Under the floor of a small robot, a coil spring pushes each drive wheel down. Its upper end needs something to stand against and to stay centred on.

- Above: the flat underside of an 8 mm steel plate, with a 5.5 mm hole on the spring's axis.
- Below: a spring of 3 mm wire, 26 mm outside, with closed ends, 47 mm long at rest.
- The spring's lower end stands on an arm that pivots 95 mm away and swings from 2.6 degrees down to about 8 degrees up, so the spring bends a little. The spring's foot then comes within 36 mm of the plate.
- Force: 133 to 300 N.
- During assembly the spring hangs from this part with nothing under it, and must not drop.
- Spray from wet floors reaches it; it should not squeak or need grease.

Quantity: 600 a year.

The seat takes a modest load, must grip the spring, and must not rust or squeak. Acetal does all of that and turns cleanly from rod.

A flange 28 mm across and 2 mm thick covers the whole end coil. At 300 N on the coil's 217 mm² the pressure is 1.4 MPa, which acetal carries easily.

Below the flange, the first 3 mm of the spigot, one wire's height, measures 20.5 mm. The spring's bore is nominally 20, so the end coil is pushed on and hangs there by friction alone. A coiled spring's diameter strays by about 0.3 mm either way: a grip of 20.08 mm, just over the nominal bore, would be 0.22 mm loose on a bore of 20.3, and the spring would drop. At 20.5 mm the grip is 0.2 to 0.8 mm over any bore from 20.3 down to 19.7. The spigot then tapers to 18 mm, which leaves the next coils 1 mm all round to lean as the arm swings, and its tip is bevelled to lead the spring on.

The seat is 12 mm long overall, well clear of the rising arm. An M5 thread runs right through it, so one screw from above the plate holds it with the full 12 mm of thread.

The model, in build123d:

```python
"""Spring seat."""

from build123d import *

SPRING_D = 26
SPRING_WIRE = 3
SEAT_FLANGE, SEAT_SPIGOT, SEAT_GRIP = (28, 2), (18, 10), (SPRING_D - 2 * SPRING_WIRE + 0.5, 3)  # the spring's end coil grips its seat, even with a bore 0.3 wide


def turned(*profile):
    """A solid of revolution about Z from (radius, z) corners."""
    with BuildPart() as body:
        with BuildSketch(Plane.XZ):
            Polygon(*profile, align=None)
        revolve(axis=Axis.Z)
    return body.part


SEAT_PROFILE = ((SEAT_SPIGOT[0] / 2 - 1.5, -SEAT_FLANGE[1] - SEAT_SPIGOT[1]), (SEAT_SPIGOT[0] / 2, 1.5 - SEAT_FLANGE[1] - SEAT_SPIGOT[1]),
                (SEAT_SPIGOT[0] / 2, -SEAT_FLANGE[1] - 2 * SEAT_GRIP[1]), (SEAT_GRIP[0] / 2, -SEAT_FLANGE[1] - SEAT_GRIP[1]),
                (SEAT_GRIP[0] / 2, -SEAT_FLANGE[1]), (SEAT_FLANGE[0] / 2, -SEAT_FLANGE[1]), (SEAT_FLANGE[0] / 2, 0))

result = turned((5 / 2, 0), (5 / 2, SEAT_PROFILE[0][1]), *SEAT_PROFILE)
```
